An underwater camera head, 56 mm wide with a 12 mm cross bore, tilts through 180° on a shaft in two 12 mm plain bushes that lie 28 to 37 mm either side of its middle, the datum. An M4 screw from the front, 7 mm to starboard, ties head and shaft; a 3 mm camera cable must come in from the port end and leave forward at the middle. On the starboard side an 8 mm wide bronze worm wheel starts at 38.5 mm, with a taper bore of 10° half angle and 11.6 mm at its inner face, and three disc springs (3 mm in all) and two 4 mm M8 nuts press it on with 950 N, so that it slips at 7 N m. Sea water wets everything but the inside of the head, where the camera sits. Two 12 x 2 O-rings on the shaft, 25 to 28 mm either side of the middle, and a bung for a 6.5 mm bore, potted round the cable in the shaft's port end, keep that dry. 120 a year.

One piece has to be bearing, clutch and cable duct. It is turned from 316, because it runs wet, then ground on its 12 mm journal and passivated.

From the port end a 6.5 mm bore runs 41 mm deep, just past the middle, where a 5.5 mm side hole lets the cable out to the front. Beyond that the shaft is solid, and this is the stretch that carries torque: 16 x 7,000 / (π x 12³) = 21 MPa. The M4 cross thread sits there too, and even three times that stress at its edge stays well below yield.

The taper starts 0.5 mm before the wheel and stops 1 mm short of its outer face, so the springs press on the wheel and not on the shaft. A relief groove and an M8 thread follow, out to 59 mm. Springs and both nuts end at 57.5 mm, which leaves the nuts full thread and room to set the slip.

The model, in build123d:

```python
"""Tilt shaft. X runs to starboard from the head's middle; the front is -Z."""

import math
from collections import namedtuple
from build123d import *

WORM_Y = 42.5
TILT_SHAFT_R, TILT_SHAFT_ENDS, HEAD_SCREW_Y = 6, (-39, 59), 7
WHEEL_W = 8
TAPER_R = 5.8
TAPER_ANGLE = 10
PITCH = {2.5: 0.45, 3: 0.5, 4: 0.7, 5: 0.8, 6: 1, 8: 1.25, 10: 1.5, 12: 1.75}


def sin(degrees):
    return math.sin(math.radians(degrees))


def cos(degrees):
    return math.cos(math.radians(degrees))


def tan(degrees):
    return math.tan(math.radians(degrees))


def frame(origin, z_dir, x_dir=None):
    return Plane(origin, x_dir=x_dir, z_dir=z_dir).location if x_dir else Plane(origin, z_dir=z_dir).location


def radial(x, r, angle):
    """On a cylinder about X, z outward; the angle rises from -Y towards +Z."""
    out = Vector(0, -cos(angle), sin(angle))
    return frame(Vector(x, 0, 0) + out * r, out, (1, 0, 0))


def spot(at, *point):
    return (at * Pos(*point)).position


def heading(at, *way):
    return spot(at, *way) - at.position


Drilling = namedtuple("Drilling", "at along kind d depth pitch")


def hole(kind, at, d, depth, sink=0, pitch=0):
    return Drilling(spot(at, 0, 0, -sink), heading(at, 0, 0, -1), kind, d, depth, pitch or PITCH.get(d, 0))


def pilot(h):
    """Diameter and depth of the drill that goes ahead of a tap or reamer."""
    if h.kind == "tap":
        return round(h.d - h.pitch + 0.001, 2 if h.d <= 3 else 1), h.depth + 2 * h.pitch
    return (round(h.d - (0.2 if h.d <= 13 else 0.5), 1), h.depth + 0.8) if h.kind == "ream" else (h.d, h.depth)


def drill(holes):
    """Cuts the holes from the part that is being built."""
    tools = []
    for h in holes:
        d, depth = pilot(h)
        point = 0 if h.kind in ("flat", "cone") else d / 2 / tan(59)
        steps = [(h.d / 2, h.depth), (d / 2, h.depth)] if d != h.d else []
        floor = d / 2 - depth * tan(30) if h.kind == "cone" else d / 2
        section = Wire.make_polygon([(r, 0, z) for r, z in [(0, 0), (h.d / 2, 0), *steps, (floor, depth), (0, depth + point)]])
        tools.append(frame(h.at, h.along) * Solid.revolve(Face(section), 360, Axis.Z))
    add(tools, mode=Mode.SUBTRACT)


Arc = namedtuple("Arc", "x y radius")


def corners(points):
    """The outline with its chamfers cut."""
    out = []
    for k, p in enumerate(points):
        if isinstance(p, Arc) or len(p) == 2:
            out.append(p)
            continue
        for q in (points[k - 1], points[(k + 1) % len(points)]):
            f = p[2] / math.dist(p[:2], q[:2])
            out.append((p[0] + f * (q[0] - p[0]), p[1] + f * (q[1] - p[1])))
    return out


def outline(points, plane=Plane.XY):
    points = corners(points)
    with BuildSketch(plane) as sketch:
        with BuildLine():
            for a, b in zip(points[-1:] + points, points):
                RadiusArc(a[:2], b[:2], b.radius) if isinstance(b, Arc) else Line(a[:2], b)
        make_face()
    return sketch.sketch


def groove(x, width, r, root):
    return [(x, r), (x, root), (x + width, root), (x + width, r)]


def taper_r(y):
    """From the wheel's inner face."""
    return TAPER_R - y * tan(TAPER_ANGLE)


TILT_JOURNAL_R, WHEEL_Y = TILT_SHAFT_R - 0.02, WORM_Y - WHEEL_W / 2
TAPER_START, TAPER_END = WHEEL_Y - 0.5, WHEEL_Y + WHEEL_W - 1
TILT_SHAFT = [(TILT_SHAFT_ENDS[0], 0), (TILT_SHAFT_ENDS[0], TILT_JOURNAL_R, 0.8), (TAPER_START, TILT_JOURNAL_R), *((y, taper_r(y - WHEEL_Y)) for y in (TAPER_START, TAPER_END)),
              *groove(TAPER_END, 2, 4, 3.1)[1:], (TILT_SHAFT_ENDS[1], 4, 0.8), (TILT_SHAFT_ENDS[1], 0)]
TILT_SHAFT_BORE = hole("drill", frame((TILT_SHAFT_ENDS[0], 0, 0), (-1, 0, 0)), 6.5, 2 - TILT_SHAFT_ENDS[0])
TILT_SHAFT_HOLES = [hole("drill", radial(0, TILT_SHAFT_R, 270), 5.5, TILT_SHAFT_R), hole("tap", radial(HEAD_SCREW_Y, TILT_SHAFT_R, 270), 4, 2 * TILT_SHAFT_R + 1.5)]

with BuildPart() as part:
    revolve(outline(TILT_SHAFT), Axis.X)
    drill([TILT_SHAFT_BORE, *TILT_SHAFT_HOLES])

result = part.part
```
